- Protects the 2 mm lead of a force sensor on a robot's wrist, where the lead runs outside for a short way.
- Datum: the lead's exit hole, 6.5 mm, in the side of a 76 mm round adapter; x runs along the tool, away from the robot.
- The adapter reaches from x = -19 to 8 and has two M3 threads, 8 mm deep, at x = -8, 6 mm to each side.
- The sensor, 75 mm across, follows up to x = 42, and the lead enters it at x = 27. Beyond it comes a 76 mm tool holder.
- Nothing may touch the sensor or the tool holder: contact would falsify the reading. Keep at least 1 mm clear.
- A drape lies over it, so no sharp edges.
- 60 a year.

The guard may touch only the adapter, so it has two hollow radii. Up to x = 7 it is cut to the adapter's 76 mm and bears there. From there on it is cut to 79 mm, which leaves 2 mm to the sensor and 1.5 mm to the tool holder. The bearing length is 21 mm, with both screws in it, and the rest stands free.

A groove 6.4 mm wide takes the lead from its hole past the sensor's entry, under a 2 mm roof. The body is 70 mm long, 26 wide and 9 high over the adapter, with 2 mm chamfers round the top for the drape. The screw heads sink 4 mm.

Two saddle radii and a blind groove are easy to print and slow to mill, and the load is only a knock. It is printed in PETG.

The part in build123d (millimetres):

```python
"""Lead guard."""

import math
from functools import cache
from build123d import *

def polar(radius, angle, centre=(0, 0)):
    return centre[0] + radius * math.cos(math.radians(angle)), centre[1] + radius * math.sin(math.radians(angle))


def grid(across, along, centre=(0, 0)):
    """The corners of a rectangle, as spots."""
    return [(centre[0] + u * across / 2, centre[1] + v * along / 2) for u, v in ((-1, -1), (1, -1), (1, 1), (-1, 1))]


def oblong(across, along, radius=0.0, centre=(0, 0)):
    return [(*spot, radius) for spot in grid(across, along, centre)]


CLEAR = {2: 2.4, 2.5: 2.9, 3: 3.4, 4: 4.5, 5: 5.5, 6: 6.6, 8: 9, 10: 11, 12: 13}
HEAD_ROOM = {2: 4.3, 2.5: 5.1, 3: 6.2, 4: 7.8, 5: 9.5, 6: 10.8, 8: 14, 10: 17}
SENSOR_D = 76
SENSOR_Z = (95, 129)
GUARD = (70, 26, 9)
GUARD_GAP = 1.5
GUARD_SCREWS = [(-8, -6), (-8, 6)]
CUT = Mode.SUBTRACT


def outline(corners):
    """A face through corners (u, v) or (u, v, radius)."""
    runs = []
    for k, corner in enumerate(corners):
        before, here, after = (Vector(*c[:2]) for c in (corners[k - 1], corner, corners[(k + 1) % len(corners)]))
        back, on, radius = (before - here).normalized(), (after - here).normalized(), corner[2] if len(corner) > 2 else 0
        half = math.radians(back.get_angle(on)) / 2
        reach, bulge = radius / math.tan(half), radius / math.sin(half) - radius
        runs.append((here + back * reach, here + (back + on).normalized() * bulge, here + on * reach) if radius else (here,))
    edges = []
    for run, following in zip(runs, runs[1:] + runs[:1]):
        if len(run) == 3:
            edges.append(Edge.make_three_point_arc(*run))
        if (following[0] - run[-1]).length > 1e-5:
            edges.append(Edge.make_line(run[-1], following[0]))
    return Face(Wire(edges))


def disc(diameter, centre=(0, 0)):
    return Face(Wire.make_circle(diameter / 2, Plane((*centre, 0))))


def link(a, b, radius_a, radius_b=None):
    """Two round ends and their common tangents."""
    radius_b = radius_b or radius_a
    way = math.degrees(math.atan2(b[1] - a[1], b[0] - a[0]))
    flare = math.degrees(math.acos((radius_a - radius_b) / math.dist(a, b)))
    end_a = [polar(radius_a, way + turn, a) for turn in (flare, 180, -flare)]
    end_b = [polar(radius_b, way + turn, b) for turn in (-flare, 0, flare)]
    return Face(Wire([Edge.make_three_point_arc(*end_a), Edge.make_line(end_a[2], end_b[0]), Edge.make_three_point_arc(*end_b), Edge.make_line(end_b[2], end_a[0])]))


def level(z, centre=(0, 0)):
    return Plane((*centre, z))


def front(way, x=0.0, y=0.0, z=0.0):
    """Looks toward +x (1) or -x (-1); v runs up."""
    return Plane((x, y, z), x_dir=(0, way, 0), z_dir=(way, 0, 0))


def pad(plane, sketch, start, end, mode=Mode.ADD):
    """Extrudes a sketch (a face, or its corners) between two heights over its plane."""
    face = sketch if isinstance(sketch, Face) else outline(sketch)
    extrude(plane.offset(start) * face, amount=end - start, dir=plane.z_dir, mode=mode)


def drill(plane, spots, diameter, depth):
    with Locations(plane), Locations(*spots):
        Cylinder(diameter / 2, depth, align=(Align.CENTER, Align.CENTER, Align.MAX), mode=CUT)


def counterbore(plane, spots, size, sunk, depth):
    drill(plane, spots, HEAD_ROOM[size], sunk)
    drill(plane, spots, CLEAR[size], depth)


def guard_plane():
    return Plane((SENSOR_D / 2, 0, SENSOR_Z[0] - 8), x_dir=(0, 0, 1), z_dir=(1, 0, 0))


@cache
def make_lead_guard():
    """Covers the sensor's lead. It bears on the sensor adapter alone, and stands clear of the sensor and of all that this measures."""
    long, wide, high = GUARD
    with BuildPart() as guard:
        pad(Plane.XY, oblong(long, wide, 5, (long / 2 - 14, 0)), -1.8, high)
        chamfer(guard.faces().sort_by(Axis.Z)[-1].edges(), 2)
        pad(front(1, z=-SENSOR_D / 2), disc(SENSOR_D), -20, long, CUT)
        pad(front(1, z=-SENSOR_D / 2), disc(SENSOR_D + 2 * GUARD_GAP), SENSOR_Z[0] - guard_plane().origin.Z - 1, long, CUT)
        pad(Plane.XY, link((0, 0), (long - 24, 0), 3.2), -2, high - 2, CUT)
        counterbore(level(high), GUARD_SCREWS, 3, 4, high + 2)
    return guard.part


result = make_lead_guard()
```
